- The last mechanical stop of a robot joint, if the controller fails. One design serves two joints; 600 a year.
- Datum: the floor of its seat, a 40.2 mm bore that is 42 mm deep, with an M12 thread in the middle of the floor.
- First joint: a fixed lug begins 128 mm from the floor, with a 6 mm rounded edge. The force is 41 kN. Nothing may reach beyond 185 mm.
- Second joint: a rubber ring of 60 mm outside diameter sits on the pin from 72 to 122 mm. The force is up to 106 kN, an estimate.
- After a full hit at the second joint the pin may be bent and replaced. It must not break off.
- It must come out from its free end.

Bending at the mouth of the seat governs. The seat sets the diameter at 40 mm, so strength has to come from the steel: 42CrMo4, bought heat-treated at size, with about 750 MPa yield.

A 14 mm bore runs right through for a long M12 screw, which holds the pin from its free end. The screw's head sinks into a 20 mm counterbore, 13 mm deep. The bore costs little: the section modulus is still 6,190 mm³.

The length is 158 mm, which overlaps the lug by 30 mm. At the first joint, 41 kN at the pin's tip acts 115 mm from the seat's mouth and gives 760 MPa, so the surface just reaches yield. At the second, 106 kN × 55 mm gives 940 MPa by elastic reckoning, so the surface yields. The section yields through only at about 7.7 kN m, against 5.8 kN m applied. The pin bends but stays in place.

The model, in build123d:

```python
"""Stop pin."""

import math
from typing import NamedTuple
from build123d import *

STOCK = 4
LEAD = 0.8
GROOVE_W = 3
GROOVE_H = 2
PITCH = {3: 0.5, 4: 0.7, 5: 0.8, 6: 1, 8: 1.25, 10: 1.5, 12: 1.75, 16: 2, 20: 2.5, 24: 3}
CLEAR = {3: 3.4, 4: 4.5, 5: 5.5, 6: 6.6, 8: 9, 10: 11, 12: 13.5, 16: 17.5, 20: 22, 24: 25}
HEAD_D = {3: 5.5, 4: 7, 5: 8.5, 6: 10, 8: 13, 10: 16, 12: 18, 16: 24, 20: 30, 24: 46}  # ISO 4762; M24: over the washer
PIN_FLOAT = 0.5
WAYS = {"+X": (1, 0, 0), "-X": (-1, 0, 0), "+Y": (0, 1, 0), "-Y": (0, -1, 0), "+Z": (0, 0, 1), "-Z": (0, 0, -1)}
CENTRE = ((0, 0),)
UP = (Align.CENTER, Align.CENTER, Align.MIN)
CUT = Mode.SUBTRACT


def facing(way, x=0, y=0, z=0, turn=0):
    """The plane through a point whose normal looks that way, turned about it."""
    plane = Plane((x, y, z), x_dir=WAYS["+Y" if way[1] == "X" else "+X"], z_dir=WAYS[way])
    return Plane(plane.location * Rot(0, 0, turn))


def polar(r, angle, about=(0, 0)):
    return about[0] + r * math.cos(math.radians(angle)), about[1] + r * math.sin(math.radians(angle))


def ring(d, count, first=0, about=(0, 0)):
    return tuple(polar(d / 2, first + 360 * k / count, about) for k in range(count))


def outline(circles):
    """The face that a taut band wraps round circles, given anticlockwise."""
    with BuildSketch() as sketch:
        if len(circles) == 1:
            with Locations(circles[0][:2]):
                Circle(circles[0][2])
        else:
            pairs = list(zip(circles, circles[1:] + circles[:1]))
            out = [math.degrees(math.atan2(b[1] - a[1], b[0] - a[0]) - math.acos((a[2] - b[2]) / math.dist(a[:2], b[:2]))) for a, b in pairs]
            with BuildLine():
                for k, (a, b) in enumerate(pairs):
                    middle = out[k - 1] + (out[k] - out[k - 1]) % 360 / 2
                    ThreePointArc(*(polar(a[2], angle, a) for angle in (out[k - 1], middle, out[k])))
                    Line(polar(a[2], out[k], a), polar(b[2], out[k], b))
            make_face()
    face = sketch.face()
    return face if face.normal_at().Z > 0 else -face


class Flat(NamedTuple):
    """An open joint face, w by h."""
    name: str
    on: Plane
    w: float
    h: float
    at: tuple = CENTRE


class Groove(NamedTuple):
    """For an O-ring in a joint face, along the rim of `path`."""
    name: str
    on: Plane
    path: Face
    at: tuple = CENTRE


class Slot(NamedTuple):
    """A reamed hole `w` across, milled longer by PIN_FLOAT each way along the plane's x."""
    name: str
    on: Plane
    w: float
    depth: float
    at: tuple = CENTRE


class Holes(NamedTuple):
    """kind: drill, ream, flat (a counterbore) or tap. `depth` is that of the full diameter or thread."""
    name: str
    on: Plane
    at: tuple
    d: float
    depth: float
    kind: str = "drill"
    through: bool = False
    over: float = 0.5
    fine: float = 0

    @property
    def pitch(self):
        return self.fine or PITCH[self.d]

    @property
    def drill(self):
        return {"tap": lambda: round(self.d - self.pitch + 0.01, 1), "ream": lambda: self.d - (0.2 if self.d <= 13 else 0.5)}.get(self.kind, lambda: self.d)()

    @property
    def drilled(self):
        return self.depth + (2 * self.pitch if self.kind == "tap" else 0.5 if self.kind == "ream" else 0)

    def section(self):
        r, c = self.d / 2, self.drill / 2
        if self.through or self.kind == "flat":
            return [(0, self.over), (r, self.over), (r, -self.depth), (0, -self.depth)]
        if self.kind == "tap":
            return [(0, self.over), (r, self.over), (r, -self.depth), (c, -self.depth), (c, -self.drilled), (0, -self.drilled - 0.6 * c)]
        return [(0, self.over), (r, self.over), (r, -self.drilled), (0, -self.drilled - 0.6 * r)]

    def from_behind(self):
        return flipped(self, -self.depth)


def flipped(feature, offset=0):
    """The same points, on the plane at that offset that looks the other way."""
    on = feature.on.offset(offset)
    return feature._replace(on=Plane(on.origin, x_dir=on.x_dir, z_dir=-on.z_dir), at=tuple((x, -y) for x, y in feature.at))


class Bolts(NamedTuple):
    """Screws across a joint face, whose normal looks toward their heads; `sink` is the counterbore's depth."""
    name: str
    on: Plane
    at: tuple
    m: int
    length: int
    grip: float
    sink: float = 0
    washer: float = 0

    def clearance(self):
        return Holes(self.name, self.on.offset(self.grip), self.at, CLEAR[self.m], self.grip, through=True)

    def counterbore(self):
        return Holes(self.name, self.on.offset(self.grip + self.sink), self.at, HEAD_D[self.m] + 2, self.sink, "flat")

    def passage(self):
        return [self.counterbore(), self.clearance()] if self.sink else [self.clearance()]

    def tapped(self, wall=0):
        return Holes(self.name, self.on, self.at, self.m, wall or math.ceil(self.length - self.grip - self.washer + 1.5 * PITCH[self.m]), "tap", bool(wall))


def sized(points, d):
    return tuple((x, y, d) for x, y in points)


def stop_screw(on):
    """It holds a stop pin on the floor of its seat."""
    return Bolts("stop screw", on, CENTRE, 12, 160, 145, 13)


STOP_R = 292
STOP_D = 40
STOP_TOP = 336
STOP_SEAT = 42
STOP_BOLT = stop_screw(facing("-Z", STOP_R, 0, STOP_TOP + STOP_SEAT))


def polygon(points, on=Plane.XY):
    """A face through corners (u, v), rounded where a corner has a radius as well."""
    with BuildSketch() as sketch:
        Polygon(*(p[:2] for p in points), align=None)
        for p in points:
            if len(p) > 2:
                fillet(sketch.vertices().sort_by_distance((*p[:2], 0))[0], p[2])
    face = sketch.face()
    return on * (face if face.normal_at().Z > 0 else -face)


def turned(profile, on=Plane.XY, mode=Mode.ADD):
    """Revolves (radius, height) about the plane's normal."""
    return revolve(polygon(profile, Plane(on.location * Plane.XZ.location)), Axis(on.origin, on.z_dir), mode=mode)


def machine(*cuts):
    tools = []
    for cut in cuts:
        with BuildPart() as tool:
            if isinstance(cut, Flat):
                Box(cut.w, cut.h, STOCK + 2, align=UP)
            elif isinstance(cut, Groove):
                outer, inner = (Face(cut.path.outer_wire().offset_2d(side * GROOVE_W / 2)) for side in (1, -1))
                extrude(outer - inner, GROOVE_H, dir=WAYS["-Z"])
            elif isinstance(cut, Slot):
                extrude(outline(sized(ring(2 * PIN_FLOAT, 2), cut.w / 2)), cut.depth, dir=WAYS["-Z"])
            else:
                turned(cut.section())
        tools += [cut.on.location * Pos(*at) * tool.solid() for at in cut.at]
    if tools:
        add(tools, mode=CUT)


def lathed(profile, *cuts):
    with BuildPart() as piece:
        turned(profile)
        machine(*cuts)
    return piece.part


def lead_in(r, z, way):
    """A shaft's end at z, chamfered; the shaft goes on that way."""
    return ((r - LEAD, z), (r, z + way * LEAD))[::way]


STOP_L = STOP_BOLT.grip + STOP_BOLT.sink
STOP_PIN = ((7, 0), *lead_in(STOP_D / 2, 0, 1), *lead_in(STOP_D / 2, STOP_L, -1), (10, STOP_L), (10, STOP_BOLT.grip), (7, STOP_BOLT.grip))

result = lathed(STOP_PIN)
```
